- Leads 2.6 MW microwave pulses at 2,998 MHz into an accelerator cell, under high vacuum.
- Datum: the end that enters the cell. The cell has a socket of 76.2 × 38.2 mm, 6 deep, and behind it a channel of 72 × 34 mm whose flat walls must run on without a step.
- Far end: flush with the face of a flange, 176 mm from the datum. The flange is 8 mm thick and slips over the outside.
- A ceramic window fills the inside from 156 to 172 mm.
- Two vacuum fittings must open into the guide, opposite each other. Each has a 15.9 mm spigot and a 26 mm collar.
- Radiation shielding surrounds the guide up to 114 mm.
- 150 a year.

The channel is the standard WR284 size, so drawn copper WR284 tube with 2 mm walls does the work. It is sold at 76.2 × 38.1 outside, which leaves no gap across the width of the socket. Its outside is therefore milled to the drawn 76 × 38, with corners of 3, over the first 6 mm for the socket and the last 8 mm for the flange. It then fits the socket with 0.1 on each side for brazing, and its flat walls continue those of the cell's channel. A guide milled in two halves would add a long seam to keep tight.

The tube is sawn to 176 and, besides its milled ends, needs only one more feature, the openings for the vacuum fittings. They have to lie on the vacuum side of the window and outside the shielding, between 114 and 156. At 140 the 26 mm collars reach from 127 to 153 and clear both.

The openings are 16 across and drilled in one pass through both narrow walls. There they lie away from the strong electric field in the middle of the broad walls, and the flat is wide enough for the collars.

The part in build123d (millimetres):

```python
"""Waveguide."""

import math
from build123d import *

WAVEGUIDE = (76, 38, 2)
WAVEGUIDE_L = 176
PORT_AT = 140
PORT_D = 16
STANDING = (Align.CENTER, Align.CENTER, Align.MIN)


def tan(a):
    return math.tan(math.radians(a))


def boss(d, z0, z1, at=((0, 0),), plane=Plane.XY, mode=Mode.ADD):
    """Round bosses that stand on a plane."""
    with Locations(*(plane.location * Pos(x, y, min(z0, z1)) for x, y in at)):
        Cylinder(d / 2, abs(z1 - z0), align=STANDING, mode=mode)


def bore(d, z0, z1, at=((0, 0),), plane=Plane.XY):
    boss(d, z0, z1, at, plane, Mode.SUBTRACT)


def tube(w, h, wall, length, start=0, end=0, corner=None):
    """A box section along z, its ends mitred about y."""
    corner = corner or 1.5 * wall
    with BuildSketch(Plane.XY.offset(-w)) as section:
        RectangleRounded(w, h, corner)
        RectangleRounded(w - 2 * wall, h - 2 * wall, corner - wall, mode=Mode.SUBTRACT)
    extrude(section.sketch, length + 2 * w)
    split(bisect_by=Plane((0, 0, 0), z_dir=(-tan(start), 0, 1)), keep=Keep.TOP)
    split(bisect_by=Plane((0, 0, length), z_dir=(-tan(end), 0, 1)), keep=Keep.BOTTOM)


with BuildPart() as guide:
    tube(*WAVEGUIDE, WAVEGUIDE_L)
    bore(PORT_D, -WAVEGUIDE[0], WAVEGUIDE[0], [(0, PORT_AT)], Plane.YZ)

result = guide.part
```
